- Closes the underside of a small servo and encloses its motor, potentiometer and circuit board. Datum: underside z = 0, x toward the output from the case's centre.
- Meets a frame at z 17.5, outline 38.5 x 18.5 mm. The frame's lips reach 1 mm down inside, their outer faces 1.15 mm in from the outline.
- Motor can: 15.5 mm across at x -10, z 3.1 to 18.1; tags end at z 1.6.
- Board: x -17.6 to 14.3, 15.4 mm wide, z 2.1 to 3.1, motor-end corners notched 2.9 mm round the screw axes. It needs catching in a knock.
- 1.6 mm case screws at (±17.6, ±7.3). The motor-end pair comes from above and ends at z 13.8, holding in this part. The other pair comes from below, 2.8 mm heads bearing at z 13.8.
- Lead grommet: neck 6.2 x 3.4 mm, corners 1.0, through the output-end wall at z 3.8.
- Wall near the motor reaches about 66 °C.
- 200,000 a year.

The can sets the wall. Between 18.5 mm outside and 15.5 mm of motor there is 1.5 mm a side. A 1.1 mm wall with 0.7° of draft leaves about 0.2 mm at the can's lower end.

I mould it in ABS, which takes a polished surface and keeps its shape at 66 °C. It draws straight off the core, and only the grommet's window needs a slide. The sprue sits in a dimple of the floor, so its stub ends 0.1 mm short of the underside.

All four corners are fluted up to z 13.8, with 1.5 mm radius at the top, which clears the 2.8 mm heads by 0.1 mm. Above the flutes each corner is a post. The motor-end posts have 1.3 mm pilots, 3.7 mm deep, for the thread-forming screws. The other two have 1.9 mm clearance holes.

Six small ledges stand 0.25 mm below the board. They carry nothing in normal use, and catch it in a knock.

CAD program (FreeCAD, mm):

```python
"""Case cup."""

import math
import FreeCAD as App
import Part
from FreeCAD import Vector

CASE_L = 38.5
CASE_W = 18.5
CORNER_R = 0.8
CUP_WALL = 1.1
CUP_DRAFT = 0.7
FINE_DRAFT = 0.5
LOWER_SEAM = 17.5
SCREW_X, SCREW_Y = 17.6, 7.3
SCREW_PILOT = 1.3
SCREW_CLEAR = 1.9
LEAD_IN = 0.3
ROOT_R = 0.3
FLUTE_R, FLUTE_TOP, FLUTE_WALL = 1.5, 13.8, 1.0
CUP_EDGE_R = 0.5
CUP_GATE_X, CUP_GATE_D, CUP_GATE_Z, CUP_DIMPLE_D, CUP_DIMPLE_DEPTH = -12.0, 1.4, 0.1, 2.4, 0.2
LEDGE_XS, LEDGE_W, LEDGE_REACH, LEDGE_PLAY = (-12.0, 0.0, 12.0), 1.1, 1.0, 0.25
LEAD_Z = 3.8
WINDOW_W, WINDOW_H, WINDOW_R = 6.2, 3.4, 1.0
DECK_UNDER = 18.1
MOTOR_L = 15.0
BOARD_T = 1.0
BOARD_TOP = DECK_UNDER - MOTOR_L  # it lies on the motor's end cap
BOARD_Z = BOARD_TOP - BOARD_T
CORNERS = [(sx, sy) for sx in (-1, 1) for sy in (-1, 1)]
MOTOR_END = [(-SCREW_X, y) for y in (-SCREW_Y, SCREW_Y)]
OUTPUT_END = [(SCREW_X, y) for y in (-SCREW_Y, SCREW_Y)]


def lean(height, angle):
    """How far a drafted wall leans over its height."""
    return height * math.tan(math.radians(angle))


def rounded_rectangle(center, length, width, r):
    """A level wire about its center."""
    x, y = length / 2, width / 2
    up = Vector(0, 0, 1)
    return Part.Wire([
        Part.makeLine(center + Vector(x, r - y, 0), center + Vector(x, y - r, 0)),
        Part.makeCircle(r, center + Vector(x - r, y - r, 0), up, 0, 90),
        Part.makeLine(center + Vector(x - r, y, 0), center + Vector(r - x, y, 0)),
        Part.makeCircle(r, center + Vector(r - x, y - r, 0), up, 90, 180),
        Part.makeLine(center + Vector(-x, y - r, 0), center + Vector(-x, r - y, 0)),
        Part.makeCircle(r, center + Vector(r - x, r - y, 0), up, 180, 270),
        Part.makeLine(center + Vector(r - x, -y, 0), center + Vector(x - r, -y, 0)),
        Part.makeCircle(r, center + Vector(x - r, r - y, 0), up, 270, 360),
    ])


def drafted(center, length, width, r, height, angle):
    """A rounded rectangle extruded up or down, its sides leaning in by the angle."""
    inset = lean(abs(height), angle)
    start = rounded_rectangle(center, length, width, r)
    end = rounded_rectangle(center + Vector(0, 0, height), length - 2 * inset, width - 2 * inset, r - inset)
    return Part.makeLoft([start, end], True, True)


def bore(d, depth, lead_in, taper=0.0, flare=0.6):
    """A flat-bottomed hole from z = 0 down, with a lead-in; it narrows by the taper."""
    profile = Part.makePolygon([
        Vector(0, 0, 0),
        Vector(0, 0, -depth),
        Vector(d / 2 - lean(depth, taper), 0, -depth),
        Vector(d / 2, 0, -lead_in),
        Vector(d / 2 + flare * lead_in, 0, 0),
        Vector(0, 0, 0),
    ])
    return Part.Face(profile).revolve(Vector(0, 0, 0), Vector(0, 0, 1), 360)


def corner_pieces(r, height):
    """Four corner pieces: round about each case screw, and open to the outside."""
    reach = 8.0
    return [
        drafted(Vector(sx * (SCREW_X - r + reach / 2), sy * (SCREW_Y - r + reach / 2), 0), reach, reach, r, height, FINE_DRAFT)
        for sx, sy in CORNERS
    ]


def fillet_foot(shape, z, r):
    """Round the edges that lie at the level z."""
    return shape.makeFillet(r, [e for e in shape.Edges if abs(e.CenterOfMass.z - z) < 1e-4])


cup = drafted(Vector(0, 0, LOWER_SEAM), CASE_L, CASE_W, CORNER_R, -LOWER_SEAM, CUP_DRAFT)
cup = fillet_foot(cup, 0, CUP_EDGE_R)

# Corner flutes; the bottom screws go up in the output-end pair
flute_foot = FLUTE_R + lean(FLUTE_TOP, FINE_DRAFT)
for corner in corner_pieces(flute_foot, FLUTE_TOP):
    cup = cup.cut(corner)

room = drafted(Vector(0, 0, LOWER_SEAM), CASE_L - 2 * CUP_WALL, CASE_W - 2 * CUP_WALL, CORNER_R, CUP_WALL - LOWER_SEAM, CUP_DRAFT)
for corner in corner_pieces(flute_foot + FLUTE_WALL, LOWER_SEAM):
    room = room.cut(corner)
room = fillet_foot(room.removeSplitter(), CUP_WALL, ROOT_R)
cup = cup.cut(room)

# The gate's stub stands in a dimple of the floor
cup = cup.cut(Part.makeCone(CUP_DIMPLE_D / 2, CUP_DIMPLE_D / 2 - CUP_DIMPLE_DEPTH, CUP_DIMPLE_DEPTH, Vector(CUP_GATE_X, 0, 0)))
stub = Part.makeCylinder(CUP_GATE_D / 2, CUP_DIMPLE_DEPTH, Vector(CUP_GATE_X, 0, CUP_GATE_Z))

# Ledges catch the board in a knock; it hangs from the motor's tags and the potentiometer's legs
inside = CASE_W / 2 - CUP_WALL - lean(LOWER_SEAM - BOARD_Z, CUP_DRAFT)
ledge_l = LEDGE_REACH + 0.4
ledges = [
    Part.makeBox(
        LEDGE_W, ledge_l, BOARD_Z - LEDGE_PLAY - CUP_WALL,
        Vector(x - LEDGE_W / 2, sy * (inside - LEDGE_REACH / 2 + 0.2) - ledge_l / 2, CUP_WALL),
    )
    for x in LEDGE_XS for sy in (-1, 1)
]
cup = cup.multiFuse([stub] + ledges).removeSplitter()

# Window for the grommet
window = Part.Face(rounded_rectangle(Vector(0, 0, 0), WINDOW_W, WINDOW_H, WINDOW_R))
window.Placement = App.Placement(Vector(CASE_L / 2, 0, LEAD_Z), App.Rotation(Vector(1, 1, 1), 120))
cup = cup.cut(window.extrude(Vector(-2 * CUP_WALL, 0, 0)))

# The top screws cut their thread here; the bottom screws pass through
for x, y in MOTOR_END:
    cup = cup.cut(bore(SCREW_PILOT, LOWER_SEAM - FLUTE_TOP, LEAD_IN, FINE_DRAFT).translated(Vector(x, y, LOWER_SEAM)))
for x, y in OUTPUT_END:
    cup = cup.cut(bore(SCREW_CLEAR, LOWER_SEAM - FLUTE_TOP, 0.1, FINE_DRAFT).translated(Vector(x, y, LOWER_SEAM)))

result = cup.removeSplitter()
Part.show(result)
```
